- Inner flange by which a robot's camera column, a stainless tube, is screwed down on its turret.
- Datum: the turret's flat top face and the common axis.
- Column: bored 137 from the datum to 8 above it, 136 higher up. The ring is welded in from below.
- Turret: eight M5 threads on a 124 circle, the first 22.5 degrees from the axis on which the motor lies.
- The column is lowered over a finished pan drive: a plate 108 across, with a round ear 38 across for the motor, centred 40 from the axis.
- Load: a 15 bar explosion test lifts the column with 22.8 kN.
- The joint must draw up flat.
- Closed, dry room. 60 a year.

Everything inside is given by what must pass, so a flat ring is enough. I laser-cut it from 304 plate, like the column, so that the weld needs no special filler.

The bore is 110 and clears the drive's plate by 1 mm all round. A notch 40 across, centred with the motor's ear, clears that by the same. The outside is 136.8, a loose fit in the 137 seat, and a 3 mm bevel at the lower edge makes room for the weld.

Eight screws share the lift, 2.85 kN each. The force runs from the screws at a radius of 62 to the weld at 68.4. That bends the ring with 22,800 × 6.4 = 146,000 N mm, spread over a circle of 390 mm less eight holes of 5.5, or 40 MPa in 8 mm of thickness. Welding will warp the seat, so the blank has 2 mm more there, faced off once the ring is in the column.

The part in build123d (millimetres):

```python
"""Column ring. It passes over the pan drive, whose motor goes through the notch"""

import math
from build123d import *

CLEAR = {3: 3.4, 4: 4.5, 5: 5.5, 6: 6.6, 8: 9, 10: 11}  # ISO 273 medium
WELD_GAP = 0.2  # play of a boss in the hole that it is welded into
RING_T, RING_BORE, RING_NOTCH, COLUMN_PCD, COLUMN_BOLTS = 8, 110, 40, 124, 8  # a ring welded in the column is screwed to the turret: 2.9 kN a screw at 15 bar
RING_SEAT, RING_BEVEL = 137, 3  # the ring is welded in its bevel before the column is bored for the turret
PAN_MODULE = 1
PAN_TEETH = (20, 60)
PAN_CENTRES = PAN_MODULE * sum(PAN_TEETH) / 2
DOWN = (Align.CENTER, Align.CENTER, Align.MAX)


def outline(*corners):
    """A face through (x, y) corners. A third number rounds that corner, or chamfers it if negative."""
    points, edges, ends = [Vector(c[:2]) for c in corners], [], []
    for k, (p, corner) in enumerate(zip(points, corners)):
        a, b = (points[k - 1] - p).normalized(), (points[(k + 1) % len(points)] - p).normalized()
        size, half = corner[2] if len(corner) > 2 else 0, math.radians(a.get_angle(b)) / 2
        back = size / math.tan(half) if size > 0 else -size
        ends.append((p + a * back, p + (a + b).normalized() * (size / math.sin(half) - size) if size > 0 else None, p + b * back))
    for (start, middle, end), following in zip(ends, ends[1:] + ends[:1]):
        if middle is not None:
            edges.append(Edge.make_three_point_arc(start, middle, end))
        elif start != end:
            edges.append(Edge.make_line(start, end))
        if end != following[0]:
            edges.append(Edge.make_line(end, following[0]))
    face = Face(Wire(edges))
    return face if face.normal_at().Z > 0 else -face


def section(*corners):
    """Half the section of a round piece about z, from (diameter, z) corners."""
    return Plane.XZ * outline(*[(c[0] / 2, *c[1:]) for c in corners])


def bore(d, depth):
    """A hole down from each place."""
    Cylinder(d / 2, depth, align=DOWN, mode=Mode.SUBTRACT)


def circle(pcd, count, start=0):
    return [(pcd / 2 * math.cos(a), pcd / 2 * math.sin(a)) for a in (math.radians(start + 360 * k / count) for k in range(count))]


COLUMN_SCREWS = circle(COLUMN_PCD, COLUMN_BOLTS, 180 / COLUMN_BOLTS)


def column_ring_section(stock=0):
    outside = RING_SEAT - WELD_GAP
    return section((RING_BORE, -stock), (outside, -stock, -RING_BEVEL - stock), (outside, RING_T), (RING_BORE, RING_T))


with BuildPart() as ring:
    revolve(column_ring_section(), Axis.Z)
    for places, d in (([(0, PAN_CENTRES)], RING_NOTCH), (COLUMN_SCREWS, CLEAR[5])):
        with Locations(*[(x, y, RING_T) for x, y in places]):
            bore(d, RING_T)

result = ring.part
```
